- The rear of a rover's body, 600 x 262 mm, and its control panel.
- Datum: middle of that face; x to the left as seen from behind, y up, mm.
- The frame's bead covers the outer 6 mm; seats for the wall lie 1.5 behind the outer face.
- M3 threads in the frame: x 0, ±130 at y ±119; (±288, 0); at each corner 18/12, 31/12 and 12/21 in from the side and the top or bottom edge.
- To be placed freely: four swivel aerials (6.3 bush, 111 and 132 long, folded up); a battery switch (22 bush, knob 32); a stop button (22, head 36); three sockets (16, 22 outside); a charge inlet and a network socket (20, 32 outside); a radio stop receiver, 64 x 50, with two M3 threads 52 apart and a 4 mm cable.
- The button may be struck with 100 N.
- Two a year.

This wall is mostly a layout job. The aerials need height, so their bushes go at y 57. Folded up, the tips stand 37 and 58 mm above the body. One pair is at x 175 and 250, the other at -165 and -240.

Button and switch share the line y 13 but stand 200 mm apart, at x -90 and 110, so a hand that goes for one can't hit the other. Inlet and network socket lie 78 mm below them, which leaves over 40 mm for fingers. The receiver sits above the button at (-55, 83) with 27 mm between them, and a 10 mm hole behind it passes its cable.

The sheet is 5052-H32, 1.5 thick to suit the seats, 587.6 x 249.6, laser-cut with every hole. Bush holes are 0.2 to 0.3 over size. A 100 N blow on the button bends the wall by some 4 mm, which a flat sheet takes without a stiffener.

The model, in build123d:

```python
"""Rear wall."""

from collections import namedtuple
from build123d import *

SIDES = (1, -1)
PITCH = {3: 0.5, 4: 0.7, 5: 0.8, 6: 1.0, 8: 1.25}
TAP_DRILL = {3: 2.5, 4: 3.3, 5: 4.2, 6: 5.0, 8: 6.8}
CLEARANCE = {3: 3.4, 4: 4.5, 5: 5.5, 6: 6.6, 8: 9.0}
COUNTERBORE = {3: 6, 4: 8, 5: 10, 6: 11, 8: 16}
SINK = 2.24  # ISO 10642 head over the thread's diameter
DRILL_POINT = 0.3  # height of a 118 degree point over its diameter


def grid(xs, ys):
    return [(x, y) for x in xs for y in ys]


def both(size):
    return (-size, size)


def drilled_depth(holes):
    """Depth of the full diameter: a blind thread has three pitches of hole under it."""
    return holes.depth + 3 * PITCH[holes.size] if holes.kind == "tap" and holes.blind else holes.depth


BODY_W = 600
BODY_H = 262
BODY_Z = 436
PANEL_T = 1.5
BEAD = 6
PANEL_GAP = 0.2
PANEL_CORNER = 3
SCREW_LINE = 12  # panel screws, in from the body's edges
CORNER_WALL_SCREWS = [(18, SCREW_LINE), (31, SCREW_LINE), (SCREW_LINE, 21)]  # along the wall, and down
END_WALL_SCREWS = (-130, 0, 130)
BODY_MID = BODY_Z + BODY_H / 2
Fitting = namedtuple("Fitting", "hole spots")
WHITE_AERIALS, BLACK_AERIALS = Fitting(6.5, grid((250, 175), [624])), Fitting(6.5, grid((-240, -165), [624]))  # SMA bulkheads
MAIN_SWITCH, STOP_BUTTON = Fitting(22.3, [(110, 580)]), Fitting(22.3, [(-90, 580)])  # IEC 60947-5-1, 22 mm
CAPPED_SOCKETS = Fitting(16.2, [(205, 565), (205, 500), (-215, 510)])  # M16 panel sockets
POWER_SOCKET, NETWORK_SOCKET = Fitting(20.2, [(110, 502)]), Fitting(20.2, [(-90, 502)])
RECEIVER_AT, RECEIVER_SPOTS = (-55, 650), grid(both(26), [0])
REAR_FITTINGS = (WHITE_AERIALS, BLACK_AERIALS, MAIN_SWITCH, STOP_BUTTON, CAPPED_SOCKETS, POWER_SOCKET, NETWORK_SOCKET)


def outline(points, plane=Plane.XZ):
    """A closed sketch through the points; on the default plane they are (radius, z) of a turned piece."""
    with BuildSketch(plane) as sketch:
        with BuildLine():
            Polyline(*points, close=True)
        make_face()
    return sketch.sketch


def hole_section(holes):
    """Half section of one hole, from its mouth at z = 0 down."""
    deep, size = drilled_depth(holes), holes.size
    r = {"tap": TAP_DRILL.get(size) if holes.blind else size, "plain": size}.get(holes.kind, CLEARANCE.get(size)) / 2
    if holes.kind == "tap" and holes.blind:
        mouth = [(size / 2, 0), (size / 2, -holes.depth), (r, -holes.depth)]
    elif holes.kind == "sink":
        mouth = [(SINK * size / 2, 0), (r, r - SINK * size / 2)]
    elif holes.kind == "bore":
        mouth = [(COUNTERBORE[size] / 2, 0), (COUNTERBORE[size] / 2, -holes.head), (r, -holes.head)]
    elif holes.head:
        mouth = [(r + holes.head, 0), (r, -holes.head)]
    else:
        mouth = [(r, 0)]
    return [(0, 0), *mouth, (r, -deep), (0, -deep - holes.blind * DRILL_POINT * 2 * r)]


def mouths(holes, sunk=0):
    """The place of each hole, z out of the metal."""
    return [holes.face.location * Pos(x, y, -sunk) for x, y in holes.spots]


def drilling(*rows):
    """The metal that these rows of holes take away."""
    cuts = []
    for holes in rows:
        with BuildPart() as one:
            revolve(outline(hole_section(holes)), axis=Axis.Z)
        cuts += [place * one.part for place in mouths(holes)]
    return cuts


def plate(sketch, thickness, *rows):
    """A piece cut from sheet, lying on z = 0, with the holes that are drilled afterwards."""
    with BuildPart() as piece:
        extrude(sketch, thickness)
        if rows:
            add(drilling(*rows), mode=Mode.SUBTRACT)
    return piece.part


def panel(width, length, corner, *openings, middle=(0, 0)):
    """A rectangle with rounded corners, less round openings given as (diameter, spots)."""
    with BuildSketch() as sheet:
        with Locations(middle):
            RectangleRounded(width, length, corner)
        for diameter, spots in openings:
            with Locations(list(spots)):
                Circle(diameter / 2, mode=Mode.SUBTRACT)
    return sheet.sketch


INSET = 2 * (BEAD + PANEL_GAP)


def wall_screws(width, along):
    at_corners = [(side * (width / 2 - u), end * (BODY_H / 2 - v)) for side in SIDES for end in SIDES for u, v in CORNER_WALL_SCREWS]
    return at_corners + grid(along, both(BODY_H / 2 - SCREW_LINE)) + grid(both(width / 2 - SCREW_LINE), [0])


END_WALL_SPOTS = wall_screws(BODY_W, END_WALL_SCREWS)
RECEIVER_WALL_SPOTS = [(RECEIVER_AT[0] + x, RECEIVER_AT[1] + z - BODY_MID) for x, z in RECEIVER_SPOTS]


def rear_wall_blank():
    fittings = [(fitting.hole, [(x, z - BODY_MID) for x, z in fitting.spots]) for fitting in REAR_FITTINGS]
    return panel(BODY_W - INSET, BODY_H - INSET, PANEL_CORNER, (CLEARANCE[3], END_WALL_SPOTS + RECEIVER_WALL_SPOTS), (10, [(RECEIVER_AT[0], RECEIVER_AT[1] - BODY_MID)]), *fittings)


result = plate(rear_wall_blank(), PANEL_T)
```
